- Reduces 2 to 1 between a worm wheel's pinion and the next shaft in a small track drive. 40,000 a year.
- Mate: a 15-tooth acetal pinion, module 0.7, 20°, profile shift +0.2. Centre distance is 15.75 mm.
- Datum: the step on this gear's shaft where its flat begins, z = 0. The pinion's teeth run from z = 0.2 to 7.2. Above them, on the same axis, a worm wheel of 7.7 mm radius runs to z = 14.2.
- Shaft: 4.96 mm steel, with a flat 1.6 mm from its axis.
- The shaft's bushes end at z = -0.3 and begin again at z = 14.2. Nothing else keeps the shaft from sliding toward -z.
- Torque 0.16 N m, 0.28 at peak; 144 rpm, both ways, greased. It should run quietly.

Two to one on a 15-tooth pinion means 30 teeth. The centre distance is the standard one, so a shift of -0.2 answers the pinion's +0.2.

PA6 runs quietly against acetal, and it is tough enough to be pressed on a shaft. It is moulded complete. At peak, 0.28 N m on a 10.5 mm radius gives 27 N. Over teeth 5.5 mm wide that is about 20 MPa at the root.

The teeth stop at z = 6.1, because the worm wheel above leaves only 8 mm of radius. From there a slim hub of 8.6 mm goes on to z = 13.9. The gear ends 0.3 mm short of each bush, so it also keeps the shaft from sliding out toward -z. It is pressed home against the shaft's step, so the bore's flat runs right down to z = 0 and only the round part has a lead-in. A lead-in all round would cut away the first 0.3 mm of the flat, and the gear would sit 0.3 mm too low and touch the lower bush.

The bore is 0.06 mm under the shaft, with a flat to carry the torque. It grips over 9 mm and is relieved above, which keeps the pressing force down. Pockets 2 mm deep in both faces leave a 1.5 mm web, so the rim cools evenly and stays round.

The part in CadQuery (millimetres):

```python
"""Spur gear."""

import math
import cadquery as cq

FINE_DRAFT = 0.6
MODULE, PRESSURE_ANGLE, BACKLASH = 0.7, 20, 0.08
SPUR_TEETH = 30
SMALL_SHIFT = 0.2
SPUR_GRIP = 0.06
MAIN_BUSH = (5, 9, 4)
SHAFT_PLAY = 0.04
SHAFT_FLAT = 1.6
END_PLAY = 0.3
MID_Z = 9.5
GEAR_BOSS_Z = 13.4
GEAR_W = 7
SPUR_W = 5.5
SPUR_LOW, SPUR_HUB = 0.6, (8.6, 9)


def tan(angle):
    return math.tan(math.radians(angle))


def cos(angle):
    return math.cos(math.radians(angle))


def polar(r, angle):
    return r * cos(angle), r * cos(angle - 90)


SMALL_Z = GEAR_BOSS_Z + 2 * END_PLAY
SPUR_Z = MID_Z + MAIN_BUSH[2] + END_PLAY
TAIL_Z = SMALL_Z + 2 * GEAR_W
SPUR_TOP = TAIL_Z - END_PLAY - SPUR_Z  # its hub reaches up to the tail bush


def peg(d, root, tip, angle=FINE_DRAFT):
    """A round boss or core pin, d across at its tip and wider toward its root."""
    length = abs(tip - root)
    way = cq.Vector(0, 0, math.copysign(1, tip - root))
    return cq.Workplane(obj=cq.Solid.makeCone(d / 2 + length * tan(angle), d / 2, length, cq.Vector(0, 0, root), way))


def flatted(d, flat):
    """A round of diameter d with a flat toward +x."""
    y = math.sqrt((d / 2) ** 2 - flat**2)
    return cq.Workplane("XY").moveTo(flat, y).threePointArc((-d / 2, 0), (flat, -y)).close()


def gear_plan(teeth, shift=0, z=0):
    """An involute gear with a tooth toward +x."""
    pitch = MODULE * teeth / 2
    base = pitch * cos(PRESSURE_ANGLE)
    tip, root = pitch + MODULE * (1 + shift), pitch - MODULE * (1.25 - shift)
    thick = MODULE * (math.pi / 2 + 2 * shift * tan(PRESSURE_ANGLE)) - BACKLASH

    def involute(r):
        a = math.acos(base / max(r, base))
        return math.tan(a) - a

    def half(r):
        return math.degrees(thick / (2 * pitch) + involute(pitch) - involute(r))

    def at(r, side, k):
        return polar(r, 360 * k / teeth + side * half(r))

    middle = (base + tip) / 2
    plan = cq.Workplane("XY", origin=(0, 0, z)).moveTo(*at(root, -1, 0))
    for k in range(teeth):
        plan = (
            plan.lineTo(*at(base, -1, k))
            .threePointArc(at(middle, -1, k), at(tip, -1, k))
            .threePointArc(at(tip, 0, k), at(tip, 1, k))
            .threePointArc(at(middle, 1, k), at(base, 1, k))
            .lineTo(*at(root, 1, k))
            .threePointArc(at(root, 0, k + 0.5), at(root, -1, k + 1))
        )
    return plan.close()


def make_spur_gear():
    """Pressed onto the shaft as far as the end of its flat; it holds the shaft in the main bush."""
    low, hub_d, hub_l, bore = SPUR_LOW, *SPUR_HUB, MAIN_BUSH[0] - SHAFT_PLAY - SPUR_GRIP
    pocket = cq.Workplane("XY").circle(8).circle(hub_d / 2 + 0.2).extrude(2)
    # the lead-in spares the flat, whose end meets the shaft's step at z = 0
    mouth = peg(bore, 0, 0.3, 45).intersect(flatted(bore + 1, SHAFT_FLAT).extrude(1))
    return (
        gear_plan(SPUR_TEETH, -SMALL_SHIFT, low)
        .extrude(SPUR_W)
        .cut(pocket.translate((0, 0, low)))
        .cut(pocket.translate((0, 0, low + SPUR_W - 2)))
        .union(cq.Workplane("XY").circle(hub_d / 2).extrude(low))
        .union(peg(hub_d, low + SPUR_W, SPUR_TOP))
        .cut(flatted(bore, SHAFT_FLAT).extrude(hub_l))
        .cut(mouth)
        .cut(peg(bore + 0.4, SPUR_TOP, hub_l))
    )


result = make_spur_gear()
```
